Background: a rubber gripper finger is clamped by its root against an aluminium block. This part encloses the root, and comes off whenever a finger is changed, with hand tools and with the neighbours in place.

Requirements, from the top edge of the block's flat face, mid-width:

- Block: M3 threads at ±7.5 mm, 4 mm down, 4.8 mm deep. At each end a notch 3.4 mm wide runs up from the underside (37 mm down), behind a lip 3.5 mm thick whose lower edge is 31.7 mm down; the room behind it ends 28.7 mm down and 7.1 mm in.
- Equal units at 31 mm pitch.
- Root: 24 mm wide near the block, 22 mm at 29 mm out; its shoulder, 20 to 29 mm out, is about 34 mm down. The finger bends outward below.
- A plug's head tops the root 9.3 mm down at the block and 10.2 mm at the far side. Its ears, 25.6 mm across, lie 10.2 to 11.7 mm down, up to 2.4 mm out.
- Back the rubber against 120 kPa plus the plug's squeeze.
- Wet; 12,000 a year.

Air at 0.12 MPa on a root about 24 by 22 mm pushes this part off with up to 63 N, and the squeezed rubber adds to it. Screws at the top alone would let the bottom gape. So two feet hook behind the block's lips with 0.2 mm of play, and two countersunk M3 screws close the top. The cap goes on tilted, feet first, and comes off the same way without touching its neighbours.

The quantity pays for a die. The root's own taper gives the pocket its draft, and the core draws toward the block; a small slide on each side forms a hook. Walls are roughly 2 mm. A380 is a high-silicon alloy that anodises unevenly, so it is chrome plated against the wet.

A ledge under the root's shoulder keeps the finger from being pulled out. The mouth is rounded to 1.2 mm, since the rubber bends over it. The flange is 30.6 mm wide, which leaves 0.4 mm between caps, and has recesses for the plug's ears.

The part in build123d (millimetres):

```python
"""Cap."""

import functools
import math
from build123d import *

PITCH = 31
FINGER_WIDTH = 24
FINGER_DEPTH = 28
CROWN_WIDTH = 22
VALLEY_DEPTHS = (20, 18, 16, 16, 16)  # the finger is stiffest at its root
RIB_EDGE_R = 2.8
PAD_THICK = 4.6
ROOT_LENGTH, ROOT_DEPTH, ROOT_R = 25.3, 29, 3  # with the plug's head the root is 28 long
ROOT_SHOULDER, LEDGE_DRAFT = 3, 4  # the shoulder lies on the cap's ledge, so far above the rim
BLOCK_HEIGHT = 37
M3_CLEAR = 3.4
CAP_DEPTH, CAP_TOP = 31, -7.7
FLANGE_WIDTH, FLANGE_THICK, FLANGE_R, TAB_TOP = 30.6, 3.5, 5, -0.2
CAP_BACK_WIDTH, CAP_FRONT_WIDTH, CAP_R, CAP_RIM_R = 29.2, 25.8, 3, 0.8
CAP_ROOF = -9.3  # inside, at the open back
CAP_DRAFT, POCKET_DRAFT, PIN_DRAFT = 1.2, 1.8, 2
LEDGE_TIP = 21.8
MOUTH_R = 1.2
FOOT_DEPTH, FOOT_TOP, FOOT_TOE = 6.8, -29, 5.6
HOOK_Y = 3.7
HOOK_Z = -32
HOOK_R = 0.4
CAP_SCREW_X, TAB_SCREW_Z = 7.5, -4
SINK_D = 6.3  # ISO 15065, for M3
DIMPLE_D, DIMPLE_DEEP = 3.6, 0.4
EAR_SPAN, EAR_DEEP, EAR_HIGH, EAR_PLAY = 25.6, 2.4, 1.5, 0.2  # two ears key the plug's head in the cap's flange
EAR_END_PLAY = 0.7  # room for the scar of the gate, which is at an ear's tip
MIN = Align.MIN
MID = Align.CENTER
UP = (MID, MID, MIN)


def tan(degrees):
    return math.tan(math.radians(degrees))


def round_corners(sketch, corners):
    """Rounds those corners (u, v, radius) of a sketch that have a radius."""
    for u, v, radius in corners:
        if radius:
            fillet(sketch.vertices().sort_by_distance((u, v, 0))[0], radius)


def outline(corners):
    """A face through corners (u, v, radius)."""
    with BuildSketch() as sketch:
        with BuildLine():
            Polyline([corner[:2] for corner in corners], close=True)
        make_face()
        round_corners(sketch, corners)
    return sketch.sketch


def symmetric(half):
    """Corners on +x, followed by their mirror images."""
    return [*half, *[(-u, v, radius) for u, v, radius in reversed(half)]]


def spot(along, deep):
    """(y, z) of a point in the finger's side view."""
    return -deep, -BLOCK_HEIGHT - along


def side_view(corners):
    """A face through corners (along, deep, radius), for a sketch on Plane.YZ."""
    return outline([(*spot(along, deep), radius) for along, deep, radius in corners])


ROOT_TOP = ROOT_LENGTH - BLOCK_HEIGHT


def half_width(deep):
    return FINGER_WIDTH / 2 - (FINGER_WIDTH - CROWN_WIDTH) / 2 * (deep - PAD_THICK) / (FINGER_DEPTH - PAD_THICK)


def section(back, front, inset=0, back_r=0, front_r=0):
    """The finger's tapered section between two depths, so far inside its sides."""
    return outline(symmetric([(half_width(back) - inset, -back, back_r), (half_width(front) - inset, -front, front_r)]))


def shoulder(deep):
    """Where along the finger its root lies on the cap's ledge."""
    return -ROOT_SHOULDER - (deep - VALLEY_DEPTHS[0]) * tan(LEDGE_DRAFT)


SINK_DEEP = (SINK_D - M3_CLEAR) / 2
CAP_SCREWS_AT = (-CAP_SCREW_X, CAP_SCREW_X)
HOOK_NOSE_R = (FOOT_DEPTH - HOOK_Y) / 2
HOOK_NOSE = (HOOK_Y + HOOK_NOSE_R, FOOT_TOP - HOOK_NOSE_R)  # its centre


def rim_z(y):
    """Height of the cap's underside, which is drafted both ways from the parting."""
    return abs(y) * tan(CAP_DRAFT) - BLOCK_HEIGHT


def cored_hole(plane, length):
    """The pin that cores a countersunk M3 hole, from the head's face inward."""
    with BuildPart() as part:
        with BuildSketch(Plane(plane.origin, plane.x_dir, -plane.y_dir)):
            wide = M3_CLEAR / 2 + (length - SINK_DEEP) * tan(PIN_DRAFT)
            Polygon((0, 0), (SINK_D / 2, 0), (wide, SINK_D / 2 - wide), (M3_CLEAR / 2, length), (0, length), align=None)
        revolve(axis=Axis(plane.origin, plane.z_dir))
    return part.part


def cap_pocket():
    """The pocket for the finger's root: open toward the block, with a ledge under the root's shoulder."""
    back, below = -FOOT_DEPTH - 1, 2
    roof = lambda deep: -BLOCK_HEIGHT - CAP_ROOF + deep * tan(POCKET_DRAFT)
    with BuildPart() as part:
        with BuildSketch(Plane.XY):
            add(section(back, ROOT_DEPTH + 1))
        extrude(amount=-BLOCK_HEIGHT - below)
        with BuildSketch(Plane.YZ):
            add(side_view([(roof(back), back, 0), (roof(ROOT_DEPTH), ROOT_DEPTH, MOUTH_R), (shoulder(ROOT_DEPTH), ROOT_DEPTH, ROOT_R),
                           (shoulder(LEDGE_TIP), LEDGE_TIP, MOUTH_R), (below, LEDGE_TIP, 0), (below, back, 0)]))
        extrude(amount=FINGER_WIDTH, both=True, mode=Mode.INTERSECT)
        sides = [f for f in part.faces() if abs(f.normal_at().X) > 0.9]
        fillet([e for f in sides for e in f.edges() if -e.center().Y > back + 1 and e.center().Z > 0.1 - BLOCK_HEIGHT - below], MOUTH_R - 0.2)
        # The upright corners follow the root's, and back it all round where the plug squeezes it
        with BuildSketch(Plane.XY):
            add(section(back, ROOT_DEPTH, front_r=RIB_EDGE_R))
        extrude(amount=-BLOCK_HEIGHT - below, mode=Mode.INTERSECT)
    return part.part


@functools.cache
def cap_skin():
    """The cap's outside: shell, flange with its tab, and the hooked bar of which the pocket leaves two feet."""
    lean = FLANGE_THICK * tan(CAP_DRAFT)
    with BuildPart() as feet:
        for y in (0, FOOT_DEPTH):
            with BuildSketch(Plane.XZ.offset(-y)):
                half = FLANGE_WIDTH / 2 - y * tan(CAP_DRAFT)
                add(outline(symmetric([(half, rim_z(y), 0), (half, FOOT_TOP + 1, 0)])))
        loft(ruled=True)
        with BuildSketch(Plane.YZ) as hook:
            with BuildLine():
                Polyline((HOOK_Y, HOOK_NOSE[1]), (HOOK_Y, HOOK_Z), (0, HOOK_Z), (0, -BLOCK_HEIGHT), (FOOT_TOE, -BLOCK_HEIGHT), (FOOT_DEPTH, HOOK_NOSE[1]))
                ThreePointArc((FOOT_DEPTH, HOOK_NOSE[1]), (HOOK_NOSE[0], FOOT_TOP), (HOOK_Y, HOOK_NOSE[1]))
            make_face()
            round_corners(hook, [(HOOK_Y, HOOK_Z, HOOK_R)])
        extrude(amount=PITCH, both=True, mode=Mode.INTERSECT)
    with BuildPart() as part:
        # Shell
        with BuildSketch(Plane.XY):
            add(outline(symmetric([(CAP_BACK_WIDTH / 2, -FLANGE_THICK, 0), (CAP_FRONT_WIDTH / 2, -CAP_DEPTH, 0)])))
        extrude(amount=-BLOCK_HEIGHT)
        with BuildSketch(Plane.YZ):
            front_top = CAP_TOP - (CAP_DEPTH - FLANGE_THICK) * tan(CAP_DRAFT)
            Polygon((-FLANGE_THICK, rim_z(FLANGE_THICK)), (-FLANGE_THICK, CAP_TOP), (-CAP_DEPTH, front_top), (-CAP_DEPTH, rim_z(CAP_DEPTH)), align=None)
        extrude(amount=PITCH, both=True, mode=Mode.INTERSECT)
        fillet([e for e in part.edges() if e.center().Y < -FLANGE_THICK - 1 and e.center().Z > 1 - BLOCK_HEIGHT], CAP_R)
        fillet([e for e in part.faces().sort_by(Axis.Z)[0].edges() if e.center().Y < -FLANGE_THICK - 1], CAP_RIM_R)
        # Flange and tab
        for y, less in ((0, 0), (-FLANGE_THICK, lean)):
            with BuildSketch(Plane.XZ.offset(-y)):
                add(outline(symmetric([(FLANGE_WIDTH / 2 - less, rim_z(y), 0), (FLANGE_WIDTH / 2 - less, TAB_TOP - less, FLANGE_R - less)])))
        loft(ruled=True)
        add(feet)
        # Screw holes, and the dimple between them
        tab = lambda x: Plane((x, -FLANGE_THICK, TAB_SCREW_Z), (1, 0, 0), (0, 1, 0))
        add([cored_hole(tab(x), FLANGE_THICK) for x in CAP_SCREWS_AT], mode=Mode.SUBTRACT)
        with Locations(tab(0)):
            Cone(DIMPLE_D / 2, DIMPLE_D / 2 - DIMPLE_DEEP, DIMPLE_DEEP, align=UP, mode=Mode.SUBTRACT)
    return part.part


@functools.cache
def make_cap():
    with BuildPart() as part:
        add(cap_skin())
        add(cap_pocket(), mode=Mode.SUBTRACT)
        # Round mouth
        on_rim = lambda p: abs(p.Z - rim_z(p.Y)) < 1e-3 and abs(p.X) < half_width(-p.Y) + 1e-3 and -p.Y < LEDGE_TIP + 1e-3
        fillet([e for e in part.edges() if all(on_rim(e @ t) for t in (0, 0.5, 1))], MOUTH_R)
        # Seats for the plug's ears
        with BuildSketch(Plane.XZ):
            with Locations((0, ROOT_TOP + EAR_HIGH / 2)):
                RectangleRounded(EAR_SPAN + 2 * EAR_END_PLAY, EAR_HIGH + 2 * EAR_PLAY, 2 * EAR_PLAY)
        extrude(amount=EAR_DEEP + EAR_PLAY, taper=POCKET_DRAFT, mode=Mode.SUBTRACT)
    return part.part


result = make_cap()
```
